Design the left side of a loader boom. Positions are forward of the boom's pivot and above it, boom level; widths are from the centre line.

- Pivot: 70 mm boss, 161 to 201 mm out.
- Tip, 1,600 forward: 70 mm boss, 195 to 295 out.
- Lift cylinder's 40 mm pin: 928 forward, 114 up. The cylinder's eye, 64 mm across, starts 215 out.
- Tilt rocker's 30 mm pin: 1,040 forward, 120 up.
- Cross members end 175 out at 536, 884 and 1,125 forward (the last is 108 mm in diameter), and 227 out at 1,443.

The worst load on this side is 10 kN downward at the tip, held by the lift pin. Outdoor use, 200 a year.

The cross members ask for an inner face 175 mm out over most of the length and 227 mm near the tip, so the plate must step out by 52 mm. I fold it twice by 20°. The step starts at 1,190 mm, just past the big cross tube, and ends near 1,360. There it is well clear of the cylinder's eye.

I use 20 mm S355, laser-cut flat and folded with a 60 mm inside radius, three times the thickness. One plate with two folds saves a welded joint where the boom is bending.

The depth follows the moment. It is about 200 mm at the lift pin, 146 where the step starts and 116 where it ends. With 10 kN at the tip, and the pin's hole taken off, the three places come to 54 to 62 MPa, which leaves room for shock and for twist. The boss holes are 70.3 mm, so the bosses slide in for welding.

The model, in build123d:

```python
"""Left boom plate."""

import math
from build123d import *

BOOM_L = 1600
BOOM_X, BOOM_T, BOOM_SPREAD, BOOM_CRANK_Y, BOOM_CRANK = 175, 20, 52, -1190, 20
BOOM_BOSS_D = 70
LIFT_EYE = (-928, 114)
ROCKER_PIVOT = (-1040, 120)
WELD_PLAY = 0.3
SIDE = Plane.YZ
THROUGH = 3000


def sin(degrees):
    return math.sin(math.radians(degrees))


def cos(degrees):
    return math.cos(math.radians(degrees))


def tan(degrees):
    return math.tan(math.radians(degrees))


def anticlockwise(points):
    points = list(points)
    return points if sum(a[0] * b[1] - a[1] * b[0] for a, b in zip(points, points[1:] + points[:1])) >= 0 else points[::-1]


def closed(stations):
    """A wire of straights between stations: each is one point, or the three points of an arc."""
    edges = []
    for here, following in zip(stations, stations[1:] + stations[:1]):
        if len(here) == 3:
            edges.append(Edge.make_three_point_arc(*here))
        if (following[0] - here[-1]).length > 1e-6:
            edges.append(Edge.make_line(here[-1], following[0]))
    return Wire(edges)


def outline(plane, *corners):
    """A polygon; a corner is (u, v), or (u, v, radius) if it is rounded."""
    corners = anticlockwise(corners)
    points, stations = [Vector(c[0], c[1]) for c in corners], []
    for k, (corner, p) in enumerate(zip(corners, points)):
        r = corner[2] if len(corner) > 2 else 0
        a, b = (points[k - 1] - p).normalized(), (points[(k + 1) % len(points)] - p).normalized()
        half = a.get_angle(b) / 2
        stations.append([p + a * r / tan(half), p + (a + b).normalized() * (r / sin(half) - r), p + b * r / tan(half)] if r else [p])
    return plane * Face(closed(stations))


def rectangle(plane, u0, u1, v0, v1, r=0):
    return outline(plane, (u0, v0, r), (u1, v0, r), (u1, v1, r), (u0, v1, r))


def fold(plane, a, b, t, r, angle):
    """Folds the sheet on plane along its edge from a to b, and gives the plane of the flange, which lies to the left of that edge."""
    a, b = plane.from_local_coords(a), plane.from_local_coords(b)
    edge = Plane((a + b) / 2, x_dir=b - a, z_dir=plane.z_dir)
    rise, half = t + r if angle > 0 else -r, (b - a).length / 2
    revolve(rectangle(edge * Rot(90, 0, 0), -half, half, 0, t), Axis(edge.origin + edge.z_dir * rise, edge.x_dir * math.copysign(1, angle)), abs(angle))
    return Plane(edge * Pos(0, 0, rise) * Rot(angle, 0, 0) * Pos(0, 0, -rise))


def crank_run(offset, t, r, angle):
    """The straight between the two folds of a crank."""
    return (offset - (2 * r + t) * (1 - cos(angle))) / sin(angle)


def holes(plane, d, *spots, depth=THROUGH):
    with Locations(plane):
        with Locations(*(spots or [(0, 0)])):
            Hole(d / 2, depth)


inner, r = SIDE.offset(BOOM_X), 3 * BOOM_T
low, high = -42, 104  # the plate's edges where it is cranked
run = crank_run(BOOM_SPREAD, BOOM_T, r, BOOM_CRANK)
with BuildPart() as part:
    extrude(outline(inner, (BOOM_CRANK_Y, low), (-900, -25, 1500), (58, -60, 56), (58, 56, 54), (-1010, 185, 250), (BOOM_CRANK_Y, high)), BOOM_T)
    crank = fold(inner, (BOOM_CRANK_Y, low), (BOOM_CRANK_Y, high), BOOM_T, r, BOOM_CRANK)
    half = (high - low) / 2
    extrude(outline(crank, (-half, 0), (half, 0), (half - 30, run), (-half, run)), BOOM_T)
    nose = fold(crank, (-half, run), (half - 30, run), BOOM_T, r, -BOOM_CRANK)
    half, axis, tip = half - 15, -nose.origin.Z, BOOM_L + nose.origin.Y
    extrude(outline(nose, (-half, 0), (half, 0), (axis + 52, tip + 54, 50), (axis - 56, tip + 54, 50)), BOOM_T)
    holes(SIDE, BOOM_BOSS_D + WELD_PLAY, (0, 0), (-BOOM_L, 0))
    holes(SIDE, 40, LIFT_EYE)
    holes(SIDE, 30, ROCKER_PIVOT)

result = part.part
```
